- Closes the motor room of a robot joint, holds the rotor's rear bearing on the gear's axis, and carries the electronics.
- Datum: rotor axis and the housing's shelf (z = 0, rearward positive); angles from the wire port.
- Housing: seat Ø136 H7, 3 long; M4 threads at radius 63, at 76, 195 and 284°.
- Bearing: Ø47 × 12 from z = 0, pushed forward by a wave spring (300 N at 0.8 high).
- Brake solenoid: M10 × 1 nose, radius 38, 262°; 79 N sideways.
- Encoder reader: two Ø5 legs ending at z = 5, radius 33, 0 and 180°, M2.5 screws.
- M3 spacers seated at z = 6: radius 47 at 90, 210, 330°; radius 56 at 60, 180, 300°.
- Heat bridge: M3 at x −18.2 and −6.2, y 31.5.
- Wires pass at 0° outside radius 55, and at 120° outside radius 47.
- A spinning hub, up to Ø42, stands behind the bearing.
- 1,200 a year.

The bearing must run true to the housing, so this is a turned part: the Ø135.985 h6 rim and the Ø47.01 bearing bore can be cut in one holding. Aluminium 6061 keeps it light and leads the heat bridge's heat into the housing.

The plate is 6 mm thick, which gives the solenoid's M10 × 1 nose six turns of thread. A Ø52 boss rises round the bearing with a 2.5 mm wall. It ends in a 1.5 mm lip, 0.8 mm off the bearing, which backs the wave spring. The bore is a slip fit, so the spring can push the outer ring forward. The lip's Ø43 bore clears the spinning hub.

Two round-ended notches, 16 and 14 mm wide, are milled in from the rim. Open notches let wires be laid in sideways with their ends already fitted. The reader's legs stand in seats 1 mm deep, which place it before its screws go in.

The model, in CadQuery:

```python
"""Large carrier. The housing's shelf is at z = 149 here; z runs rearward, and x toward the wire port.
hooded is for a smaller joint's carrier, and stays False."""

import math
import cadquery as cq

# wire way in the side port
way_w, way_x = 16, 61.5
# rear bearing
bearing_d, bearing_w = 47, 12
# pin brake
pin_r, solenoid_thread = 38, 10
# carrier, encoders and drive board
room_d, carrier_z, carrier_t = 136, 149, 6
fix, fix_r = 4, 63
pillar_r = 31.5
reader_r, lead_r = 33, 53
board_d, spacer_r, standoff_r = 112, 47, 56

LEAD_IN = 0.5
CARRIER_PLAY = 0.015  # of the carrier's pilot (h6 in H7), which keeps rotor and wave generator on the gear's axis
SPRING_GAP = 0.8
SPRING_FLOOR = 1.5
READER_LEG = 5
READER_SEAT = 1
SINK_PITCH = 12
SINK_SCREW_Y = 31.5
STANDOFF_ANGLE, SPACER_ANGLE = 60, 90  # the first of three each
FIX_ANGLES = (76, 195, 284)
MOTOR_ANGLE = 120
BRAKE_ANGLE = 262
CLEAR = {2: 2.4, 2.5: 2.9, 3: 3.4, 4: 4.5, 5: 5.5, 6: 6.6, 8: 9, 10: 11, 12: 13.5}


def at_angle(r, angle):
    return (r * math.cos(math.radians(angle)), r * math.sin(math.radians(angle)))


def circle_of(d, count, start=0):
    """Places on a bolt circle."""
    return [at_angle(d / 2, start + 360 * k / count) for k in range(count)]


deck_z = carrier_z + carrier_t
rear_z = carrier_z + bearing_w  # the rear bearing's outer face
floor = rear_z + SPRING_GAP
carrier_top = floor + SPRING_FLOOR


def carrier_section():
    """The half section, as (radius, z) corners."""
    seat, boss, rim = (bearing_d + 0.01) / 2, (bearing_d + 5) / 2, (room_d - CARRIER_PLAY) / 2
    bore = (bearing_d - 4) / 2
    return [
        (seat, carrier_z + 0.3), (seat + 0.3, carrier_z),
        (rim - LEAD_IN, carrier_z), (rim, carrier_z + LEAD_IN),
        (rim, deck_z - 0.3), (rim - 0.3, deck_z),
        (boss, deck_z),
        (boss, carrier_top - 0.3), (boss - 0.3, carrier_top),
        (bore, carrier_top), (bore, floor), (seat, floor),
    ]


# Angle, radius of the round end's centre and width of the ways for the bus wires and the motor leads.
carrier_notches = [(0, way_x + 1, way_w), (MOTOR_ANGLE, lead_r + 1, way_w - 2)]

hooded = False

pillars, standoffs = (
    (circle_of(2 * pillar_r, 3, STANDOFF_ANGLE), []) if hooded
    else ([], circle_of(2 * standoff_r, 3, STANDOFF_ANGLE))
)
fixes = [at_angle(fix_r, angle) for angle in FIX_ANGLES]
spacers = circle_of(2 * spacer_r, 3, SPACER_ANGLE)
sink_x = -0.2 * board_d / 2 - 1
sinks = [(sink_x + side * SINK_PITCH / 2, SINK_SCREW_Y) for side in (-1, 1)]

part = cq.Workplane("XZ").polyline(carrier_section()).close().revolve(360, (0, 0), (0, 1))

for angle, r, width in carrier_notches:
    middle = room_d / 2 + 5
    part = part.cut(
        cq.Workplane("XY", origin=(0, 0, carrier_z))
        .pushPoints([at_angle(middle, angle)])
        .slot2D(2 * (middle - r) + width, width, angle)
        .extrude(carrier_t)
    )

result = (
    part.copyWorkplane(cq.Workplane("XY", origin=(0, 0, deck_z)))
    .pushPoints(fixes + pillars).hole(CLEAR[fix], carrier_t)
    .pushPoints(standoffs + spacers + sinks).hole(3, carrier_t)
    .pushPoints(circle_of(2 * reader_r, 2)).cboreHole(2.5, READER_LEG, READER_SEAT, carrier_t)
    .pushPoints([at_angle(pin_r, BRAKE_ANGLE)]).hole(solenoid_thread, carrier_t)
)
```
